Design the rear slice of a robot arm's shoulder turret, one off. Origin on the shoulder axis, z toward the arm, y up. It meets the middle slice at z = -5; stay within x -65 to 125, y -97 to 40, z down to -32.

Inside, a 9 mm belt at z -22.5 to -13.5 joins a 63 mm pulley on the axis to a pinion at (79, -60). It pulls 115 N and must be fitted from behind. A 35 mm tension roller on an M4 bolt moves along a line through (32, -59) at 62°.

The pinion's bearing cap has a 37 mm spigot and three M3 screws at radius 23.5, at -20°, 95° and -135° from x. A motor shaft at (-24, -58) ends at z = -15; a key must reach its screws, on a 31 mm square, from behind. M4 tie bolts pass at (-37, -25) and (26, -84). The turntable below, at y = -97, has M4 screws at x = -7 and 33, z = -18. Cables rise at x 5 to 20.

A first belt runs from the motor to a 45 mm pulley on the pinion's shaft, which reaches z = -6. The middle slice takes M3 screws that pass at (78, -91) and (75, -29), and 4 mm dowels at (-28, -30) and (-20, -88) reach back to z = -11. A lid behind the 63 mm pulley has M3 screws at (10, -37.2) and (-25.8, -28.6). A 14 mm cable sleeve runs along z at (-53.8, -25.4); its clamp and the shell below it each have an M3 screw, square to the slice's edge at z = -23, at (-42.1, -7.5) and (-60, -59.3).

The slice has to hold a loaded belt drive and still let a closed belt in. I print it in PETG, outer face down, so that the belt room opens upward and the supports stand on the bed.

The slice is 25 mm thick, with a 4 mm rear wall. The belt room follows the belt: 32.3 mm radius round the pulley, which leaves 0.8 mm beside its flange, and 1 mm round the roller. A 64.6 mm window through the wall lets the belt be led onto the pulley.

The cap sits in a 37.3 mm bore, so the bore takes the belt's sideways pull, and the three screws keep the cap from tilting. The roller's bolt slides in a 4.5 mm slot, with a 1 mm recess for its washer. Hexagon pockets keep the tie bolts' nuts from turning. The screws of turntable and cap go into brass inserts, since threads cut in PETG wear with service. A notch in the foot passes the cables.

The model, in build123d:

```python
"""Turret back."""

from dataclasses import dataclass
from math import acos, atan2, cos, degrees, dist, radians, sin
from build123d import *

DECK = 100                                # floor to the top of the base
SHOULDER_X, SHOULDER_Z = -13, 191         # from the foot of the base axis
NEMA_HOLES = 31
SHAFT_L = 24
CLEAR = {3: 3.4, 4: 4.5}
HEAD_ROOM = {3: 6.2, 4: 8.2}
INSERT_L = {3: 4, 4: 8}
WASHER = {3: (3.2, 7, 0.5), 4: (4.3, 9, 0.8)}                         # ISO 7089
DOWEL_SLIP = 4.05
SLEEVE_D = 14
TAKE_UP = 1.5
TABLE_Z1 = 94
DRUM_R = 36
SEAM_Z = 9
FAR_SEAM_Z = -5
FAR_Z = -30
MOTOR_AT, COUNTER_AT = (-24, -58), (79, -60)                          # a 296 and a 327 belt
TURRET_SOLE = TABLE_Z1 - SHOULDER_Z
TAIL = [(0, 0), (27, 23.5), (66, -22), (104, -30), (118, -52), (97, TURRET_SOLE), (MOTOR_AT[0], TURRET_SOLE), MOTOR_AT]
TAIL_CORNER, NOTCH_AT, NOTCH_D, OPENING_R = 3, (96, -96), 13, 24.5
SLOT_AT, IDLER_SLOT, SLOT_ANGLE = (32, -59), 28, 62
IDLER_AT, IDLER_SLACK = [(SLOT_AT[0] + s * cos(radians(SLOT_ANGLE)), SLOT_AT[1] + s * sin(radians(SLOT_ANGLE))) for s in (3.5, -1.5)]
IDLER_R, IDLER_RECESS = 17.5, 1
FIRST_TRACK = -6
CAVITY_Z = -26
CAVITY_R = 32.3
LID_T = 2.5
LID_SCREW_R = 38.5
CAP_SPIGOT = 37
CAP_SCREW_R = 23.5
CABLE_WAY = (5, 20, -79)                  # left, right, top
SLEEVE_AT = (-40, -44)
CLAMP_T = 2.5
ALONG_X = Rot(0, 90, 0)
FLIP = Rot(180, 0, 0)
TABLE = Pos(0, 0, DECK)
TURRET = TABLE * Pos(SHOULDER_X, 0, SHOULDER_Z) * Rot(90, 0, 0)
FRONT = Rot(0, 0, -degrees(atan2(-MOTOR_AT[0], -MOTOR_AT[1])))        # the turret's slant
SHOULDER_MOTOR = Pos(*MOTOR_AT, SEAM_Z) * FLIP


def grid(dx, dy, at=Location()):
    return [at * Pos(sx * dx / 2, sy * dy / 2) for sx, sy in ((1, 1), (-1, 1), (-1, -1), (1, -1))]


def ring(r, angles, at=Location()):
    return [at * Rot(0, 0, angle) * Pos(r, 0) for angle in angles]


def copies(name, count):
    return [f"{name}-{k + 1}" for k in range(count)]


@dataclass
class Fixing:
    """Like screws. Each place lies where the thread's hold begins, with z toward the head; the head bears grip above it.

    Set screws, and screws without a lock nut that go into metal, are put in with a thread locker that is safe on plastics.
    """

    name: str
    standard: str
    d: float
    length: float
    grip: float
    frame: Location
    places: list
    washer: bool = False      # under the head, within the grip

    def names(self, part="screw"):
        return copies(f"{self.name} {part}", len(self.places))

    def bought(self):
        return f"{self.standard} {'M' * self.standard.startswith('ISO')}{self.d:g}x{self.length:g}"


def motor_fixing(name, frame, motor, length=8, washer=False):
    return Fixing(name, "ISO4762", 3, length, length - 4, frame, grid(NEMA_HOLES, NEMA_HOLES, motor), washer)


TABLE_FIX = Fixing("Table", "ISO7380", 4, 12, 4.5, TURRET, grid(40, 36, Pos(-SHOULDER_X, TURRET_SOLE) * Rot(90, 0, 0)))
TIE_FIX = Fixing("Tie", "ISO4762", 4, 50, 46, TURRET, [Pos(-37, -25, CAVITY_Z), Pos(26, -84, CAVITY_Z)])
TAIL_FIX = Fixing("Tail", "ISO4762", 3, 30, FAR_SEAM_Z - FAR_Z, TURRET, [Pos(x, y, FAR_SEAM_Z) * FLIP for x, y in ((78, -91), (75, -29))])
CAP_FIX = Fixing("Cap", "ISO4762", 3, 8, 4, TURRET, ring(CAP_SCREW_R, (20, 135, 265), Pos(*COUNTER_AT, FAR_Z) * FLIP))
LID_FIX = Fixing("Lid", "ISO7380", 3, 6, LID_T, TURRET, ring(LID_SCREW_R, (75, 132), Pos(0, 0, FAR_Z) * FLIP))
CLAMP_FIX = Fixing("Clamp", "ISO7380", 3, 6, CLAMP_T, TURRET, [FRONT * Pos(-DRUM_R, -23, z) * Rot(0, -90, 0) for z in (19, -23)])
SHELL_FIX = Fixing("Shell", "ISO7380", 3, 6, CLAMP_T, TURRET, [Pos(*MOTOR_AT, z) * Rot(0, 0, 182) * Pos(DRUM_R, 0) * ALONG_X for z in (19, -23)])
SHOULDER_MOTOR_FIX = motor_fixing("Shoulder motor", TURRET, SHOULDER_MOTOR, washer=True)


@dataclass
class Dowels:
    """Like dowels. Each place lies on the face of the host, with z outward; the dowel is pressed to the floor of its seat."""

    name: str
    length: float
    depth: float
    host: str
    frame: Location
    places: list

    @property
    def reach(self):
        """From the host's face to the floor of a blind hole in its partner."""
        return self.length - self.depth + 1.5

    def names(self):
        return copies(f"{self.name} dowel", len(self.places))


TURRET_DOWELS = Dowels("Turret", 30, 10, "Turret cheek", TURRET, [Pos(x, y, SEAM_Z) * FLIP for x, y in ((-28, -30), (-20, -88))])


def peg(d, z0, z1, mode=Mode.ADD):
    with Locations((0, 0, (z0 + z1) / 2)):
        Cylinder(d / 2, abs(z1 - z0), mode=mode)


def bore(d, z0, z1):
    peg(d, z0, z1, Mode.SUBTRACT)


def taper(d0, d1, z0, z1, mode=Mode.ADD):
    """A cone of d0 at z0 and d1 at z1."""
    low, high = (d0, d1) if z0 < z1 else (d1, d0)
    with Locations((0, 0, (z0 + z1) / 2)):
        Cone(low / 2, high / 2, abs(z1 - z0), mode=mode)


def block(x0, x1, y0, y1, z0, z1, mode=Mode.ADD):
    with Locations(((x0 + x1) / 2, (y0 + y1) / 2, (z0 + z1) / 2)):
        Box(abs(x1 - x0), abs(y1 - y0), abs(z1 - z0), mode=mode)


def pocket(*corners):
    block(*corners, Mode.SUBTRACT)


def prism(sketch, z0, z1, at=Location(), mode=Mode.ADD):
    """A sketch in XY, raised from z0 to z1."""
    extrude(at * Pos(0, 0, z0) * sketch, amount=z1 - z0, dir=Plane(at).z_dir, mode=mode)


def seat(d, mouth, floor, lead=0.4):
    """A bore with a lead-in chamfer."""
    bore(d, mouth, floor)
    taper(d + 2 * lead, d, mouth, mouth + (lead if floor > mouth else -lead), Mode.SUBTRACT)


def polygon(points, radius=0):
    with BuildSketch() as sketch:
        Polygon(*points, align=None)
        if radius:
            fillet(sketch.vertices(), radius)
    return sketch.sketch


def slot(a, b, width):
    with BuildSketch() as sketch:
        SlotCenterPoint(((a[0] + b[0]) / 2, (a[1] + b[1]) / 2), b, width)
    return sketch.sketch


def loop(wheels):
    """What a taut band encloses. Wheels are (centre, radius), anticlockwise; a negative radius presses from outside."""
    spans = []
    for (a, ra), (b, rb) in zip(wheels, wheels[1:] + wheels[:1]):
        angle = atan2(b[1] - a[1], b[0] - a[0]) - acos((ra - rb) / dist(a, b))
        out = Vector(cos(angle), sin(angle))
        spans.append((Vector(a) + out * ra, Vector(b) + out * rb))
    with BuildSketch() as sketch:
        with BuildLine():
            for (start, end), (after, _) in zip(spans, spans[1:] + spans[:1]):
                Line(start, end)
                TangentArc(end, after, tangent=end - start)
        make_face()
    return sketch.sketch


def screw_holes(fix, sink=0, places=None):
    """Clearance holes, with room for the head sink deep."""
    with Locations(places or fix.places):
        bore(CLEAR[round(fix.d)], -1, fix.grip + 0.5)
        if sink:
            bore(HEAD_ROOM[round(fix.d)], fix.grip, fix.grip + sink)


def motor_slots(fix, sink, travel=TAKE_UP, places=None):
    """Slots along x in which a motor slides to tension its belt, with room for the washers."""
    _, across, thick = WASHER[fix.d]
    for at in places or fix.places:
        prism(slot((-travel, 0), (travel, 0), CLEAR[fix.d]), 0, fix.grip, at, Mode.SUBTRACT)
        prism(slot((-travel, 0), (travel, 0), across + 0.5), fix.grip - thick, fix.grip + sink, at, Mode.SUBTRACT)


def insert_holes(fix, places=None, spare=1.5):
    """Holes for heat-set inserts."""
    with Locations(places or fix.places):
        bore(fix.d + 1, 0.5, -INSERT_L[fix.d] - spare)


def dowel_holes(places, near, far):
    """Where dowels slide in, from near to far above their host's face."""
    with Locations(places):
        seat(DOWEL_SLIP, near, far)


def turret_slice(z0, z1, foot):
    """The slanted oval with its foot, the groove for the sleeve and the notch in the tail's lower corner."""
    prism(slot((0, 0), MOTOR_AT, 2 * DRUM_R), z0, z1)
    prism(foot, z0, z1)
    with Locations(FRONT * Pos(*SLEEVE_AT)):
        bore(SLEEVE_D + 2, z0, z1)
    with Locations(NOTCH_AT):
        bore(NOTCH_D, z0, z1)


def idler_slot(z0, z1, width=CLEAR[4]):
    along = Pos(*SLOT_AT) * Rot(0, 0, SLOT_ANGLE)
    prism(slot((-IDLER_SLOT / 2 + 2, 0), (IDLER_SLOT / 2 - 2, 0), width), z0, z1, along, Mode.SUBTRACT)


def first_belt_way(z0, z1):
    prism(loop([(MOTOR_AT, 8.5), (COUNTER_AT, OPENING_R - 0.2)]), z0, z1, mode=Mode.SUBTRACT)
    with Locations(Pos(*MOTOR_AT) * Pos(NEMA_HOLES / 2, 0)):      # the room for two of the motor's screws runs into it
        half = WASHER[3][1] / 2 + 0.25 + TAKE_UP
        pocket(-half, half, -NEMA_HOLES / 2, NEMA_HOLES / 2, z0, z1)


with BuildPart() as back:
    turret_slice(FAR_Z, FAR_SEAM_Z, polygon(TAIL, TAIL_CORNER))
    prism(loop([((0, 0), CAVITY_R), (IDLER_SLACK, IDLER_R + 1), (COUNTER_AT, 11)]), CAVITY_Z, FAR_SEAM_Z, mode=Mode.SUBTRACT)
    first_belt_way(FIRST_TRACK - 1, FAR_SEAM_Z)
    prism(slot((-TAKE_UP, 0), (TAKE_UP, 0), 19), SEAM_Z - SHAFT_L - 1.5, FAR_SEAM_Z, Pos(*MOTOR_AT), Mode.SUBTRACT)
    seat(2 * CAVITY_R, FAR_Z, CAVITY_Z)      # the second belt is led onto the shoulder pulley through this window
    with Locations(COUNTER_AT):
        seat(CAP_SPIGOT + 0.3, FAR_Z, FAR_SEAM_Z)
    motor_slots(SHOULDER_MOTOR_FIX, SEAM_Z - FAR_Z)      # a key reaches the motor's screws
    idler_slot(FAR_Z, CAVITY_Z)
    idler_slot(FAR_Z, FAR_Z + IDLER_RECESS, WASHER[4][1] + 0.6)
    pocket(CABLE_WAY[0], CABLE_WAY[1], TURRET_SOLE, CABLE_WAY[2], FAR_Z, FAR_SEAM_Z)
    screw_holes(TIE_FIX)
    with BuildSketch(Plane.XY.offset(FAR_Z)):
        with Locations([(at.position.X, at.position.Y) for at in TIE_FIX.places]):
            RegularPolygon(3.65, 6, major_radius=False, rotation=30)
    extrude(amount=CAVITY_Z - FAR_Z, mode=Mode.SUBTRACT)
    screw_holes(TAIL_FIX)
    dowel_holes(TURRET_DOWELS.places, SEAM_Z - FAR_SEAM_Z, TURRET_DOWELS.reach)
    insert_holes(CAP_FIX)
    insert_holes(LID_FIX)
    insert_holes(TABLE_FIX, [at for at in TABLE_FIX.places if at.position.Z < 0])
    insert_holes(CLAMP_FIX, CLAMP_FIX.places[1:])
    insert_holes(SHELL_FIX, SHELL_FIX.places[1:])

result = back.part
```
